A wheel drive's motor turns a small sun gear, and a brake holds the same shaft when the power is off. Design that shaft.

Positions along the axle, from the drive's mounting face:

- -16 to -1 mm: the brake's hub, 12 mm bore with a flat 4.5 mm from the axis.
- 11 to 20 mm and 47.5 to 56.5 mm: ball bearings, 15 mm bore, tight on the shaft. A spring washer pushes the first towards the second.
- 33 to 45 mm: the steel rotor hub, 18 mm bore, put on from the brake's end. It must hold without play.
- The sun gear has a hexagonal tail, 8 mm across flats and 11 mm long, which enters the shaft's end at 57.5 mm. The sun must be free to centre itself between three planets.

Torque is up to 8.2 N m both ways, at 1,820 rpm. 1,200 a year.

Everything sits on one axis, so the shaft is turned from C45 in steps, and the bearing journals are ground to 15.005 mm for a tight fit. A grinding wheel cannot leave a square corner at a shoulder, and the bearings clear a radius of only 0.3 mm there. So each journal has an undercut at its shoulder, 2 mm wide and 0.2 mm deep: the wheel runs out in it, and the bearing's ring seats flat. The turning tool rounds the undercut's corner to 0.4 mm, which rises only 0.2 mm above the journal and stays clear of the ring.

The rotor hub goes on from the brake's end, and the diameters follow that order: 12, 15, then 18 mm. Its seat is knurled and 0.05 mm over size, so the press fit carries the torque both ways without a key. Ahead of the seat the shaft is relieved to 17.7 mm, and the hub slides freely until its last 12 mm. A 20 mm collar stops it, and on its other side locates the second bearing.

For the sun I broach a hexagon of 8.06 mm, 12 mm deep. The 0.06 mm of play lets the gear find its own centre. A drilled hole runs 4 mm deeper, for the broach's chips. Round the hexagon's corners 2.6 mm of wall remains at the collar's undercut, and 8.2 N m twists it with about 16 MPa. The brake's hub drives on a milled flat.

The part in OpenSCAD (millimetres):

```openscad
// Rotor shaft.

$fn = 96;
eps = 0.01;

LEAD = 0.5;  // lead-in chamfer
BRAKE_SHAFT = 12;
BRAKE_FLAT = 4.5;
SHAFT_END = -17;
SMALL = [15, 32, 9, 20.4];
SMALL_JOURNAL = SMALL[0] + 0.005;
UNDERCUT = [2, 0.2];  // width and depth, at each journal's shoulder, for the grinding wheel; the 0.4 radius in its corner is left out
ROTOR_BEARING_AT = [11, 47.5];
HUB_SEAT = 18;
HUB_WEB = 33;
HUB_END = 45;
COLLAR_D = 20;
SUN_HEX = 8;
SUN_HEX_SEAT = 8.06;
SUN_HEX_L = 11;
GEARS_AT = 58;
SHAFT_NOSE = GEARS_AT - 0.5;
// from the shaft's nose
SUN_BROACH_L = SUN_HEX_L + 1;
SUN_DRILL_L = SUN_HEX_L + 5;

module hexagon(across) {
    circle(d = across / cos(30), $fn = 6);
}

module rotor_shaft_section() {
    brake = BRAKE_SHAFT / 2 - 0.01;
    journal = SMALL_JOURNAL / 2;
    first = ROTOR_BEARING_AT[0];
    second = ROTOR_BEARING_AT[1];
    end = SHAFT_NOSE;
    shoulder = first + SMALL[2];
    width = UNDERCUT[0];
    depth = UNDERCUT[1];

    polygon([
        [0, SHAFT_END],
        [brake - LEAD, SHAFT_END],
        [brake, SHAFT_END + LEAD],
        [brake, first - 2],
        [journal - LEAD, first - 2],
        [journal, first - 2 + LEAD],
        [journal, shoulder - width],
        [journal - depth, shoulder - width],
        [journal - depth, shoulder],
        [HUB_SEAT / 2 - 0.15, shoulder],
        [HUB_SEAT / 2 - 0.15, HUB_WEB - 1],
        [HUB_SEAT / 2 + 0.025, HUB_WEB],
        [HUB_SEAT / 2 + 0.025, HUB_END],
        [COLLAR_D / 2, HUB_END],
        [COLLAR_D / 2, second],
        [journal - depth, second],
        [journal - depth, second + width],
        [journal, second + width],
        [journal, end - LEAD],
        [journal - LEAD, end],
        [SUN_HEX / 2 + 1, end],
        [0, end - SUN_HEX / 2 - 1]
    ]);
}

module shaft() {
    difference() {
        rotate_extrude() rotor_shaft_section();  // the hub's seat is knurled; drawn plain

        // the sun slides in here, and centres itself between the planets
        translate([0, 0, SHAFT_NOSE - SUN_BROACH_L])
            linear_extrude(SUN_BROACH_L + eps) hexagon(SUN_HEX_SEAT);

        // room for the broach's chips
        translate([0, 0, SHAFT_NOSE - SUN_DRILL_L])
            cylinder(d = SUN_HEX, h = SUN_DRILL_L + 2 * eps);

        // flat for the brake's hub
        translate([-BRAKE_SHAFT / 2, BRAKE_FLAT, SHAFT_END - eps])
            cube([BRAKE_SHAFT, 5, -SHAFT_END + eps]);
    }
}

shaft();
```
